This hub joins a nylon tyre to two ball bearings in a small track roller. All positions run outward from the track's middle. The bearings, 20 × 47 × 14 with C4 clearance, stand at 30 to 44 and 46 to 60, and their inner rings are clamped on a fixed pin. The pin's foot, 44 in diameter, begins at 61 and meets a side plate at 66. The tyre has a 54 mm bore, covers 34 to 64 and is shrunk on warm; it must neither creep round nor squeeze the bearings tight. Nylon swells with heat and damp, so the bearings can't sit in it. The outer rings turn with the roller under up to 900 N. Service is wet, from -10 to 40 °C. Make 400 a year.

The bearings need a seat that keeps its size, and the tyre needs something to bite on. I turn the hub from 6061-T6 tube, 34 mm long.

Inside, the two seats are 46.98 mm, a 0.02 press on the outer rings, because those turn under the load. Aluminium grows about 11 millionths per kelvin more than steel, so the press lasts to nearly 60 °C. A 2 mm rib with a 42 bore stands between the outer rings. With the inner rings clamped, neither bearing can walk out. The outer seat runs on to 64 and passes over the pin's 44 mm foot with 1.5 mm to spare all round, so the tyre is backed over its full width.

Outside, only a band 10 mm wide is full size, 54.08 before knurling. The program draws it as that turned blank. A diamond knurl with raised points, DIN 82 RGE 0.8, is then rolled on it, which adds two thirds of the pitch, or 0.54, to the diameter. The seats are bored to size after that, so the rolling can't close them. The crests stand at 54.6, 1.1 % above the tyre's bore, because damp air alone can swell the nylon's bore by about 0.4, and a plain band's press of 0.08 would be lost. Soaked right through, the bore would grow by about 2 %, or 1.1, and leave the crests, but a tyre this thick takes years under water to get there. The knurl lies from 42 to 52, round the rib. The rest is relieved to 53.95, so the shrinking nylon grips the knurl and presses little on the rest of the seats. The band itself still reaches 2 mm over the inner bearing and 6 over the outer one. Press and nylon together take about 13 µm of the bearings' clearance, and 5 more at -10 °C. C4 gives at least 20, so they stay free; bearings of normal clearance, which may have only 5, would run tight.

CAD program (CadQuery, mm):

```python
"""Nose hub."""

import cadquery as cq

NOSE_U = (30, 64)
NOSE_SHIM = (28, 20, 2)
LEAD_IN = 0.5
TURNED_FIT = 0.05
WHEEL_HUB = (54, 42)  # outside, and bore between the bearings
KNURL_BANDS = {"Wheel hub": 52, "Carrier hub": 60, "Nose hub": 10}
TYRE_PRESS = 0.08  # of the turned blank; a diamond knurl DIN 82 RGE 0.8, rolled before the seats are finished, lifts the nose hub's crests to 54.6
SEAT_PRESS = 0.02
WHEEL_BEARING = (20, 28.6, 47, 14)
NOSE_SEATS_U = (NOSE_U[0], NOSE_U[0] + WHEEL_BEARING[3] + NOSE_SHIM[2])

start, end = NOSE_U
middle = (start + end) / 2
band = KNURL_BANDS["Nose hub"]
rib = (NOSE_SEATS_U[1] - NOSE_SHIM[2], NOSE_SEATS_U[1])

# Radii
relieved = (WHEEL_HUB[0] - TURNED_FIT) / 2
knurled = (WHEEL_HUB[0] + TYRE_PRESS) / 2
seat = (WHEEL_BEARING[2] - SEAT_PRESS) / 2
bore = WHEEL_HUB[1] / 2

# Standing corners are chamfered; a slight rise is a ramp.
outside = [
    (relieved - LEAD_IN, start),
    (relieved, start + LEAD_IN),
    (relieved, middle - band / 2),
    (knurled, middle - band / 2 + LEAD_IN),
    (knurled, middle + band / 2 - LEAD_IN),
    (relieved, middle + band / 2),
    (relieved, end - LEAD_IN),
    (relieved - LEAD_IN, end),
]

# Two seats and a rib between the outer rings; the inner rings are clamped, so neither bearing can walk out.
inside = [
    (seat + LEAD_IN, start),
    (seat, start + LEAD_IN),
    (seat, rib[0]),
    (bore + LEAD_IN, rib[0]),
    (bore, rib[0] + LEAD_IN),
    (bore, rib[1] - LEAD_IN),
    (bore + LEAD_IN, rib[1]),
    (seat, rib[1]),
    (seat, end - LEAD_IN),
    (seat + LEAD_IN, end),
]

result = (
    cq.Workplane("XZ")
    .polyline(outside + inside[::-1])
    .close()
    .revolve(360, (0, 0, 0), (0, 1, 0))
)
```
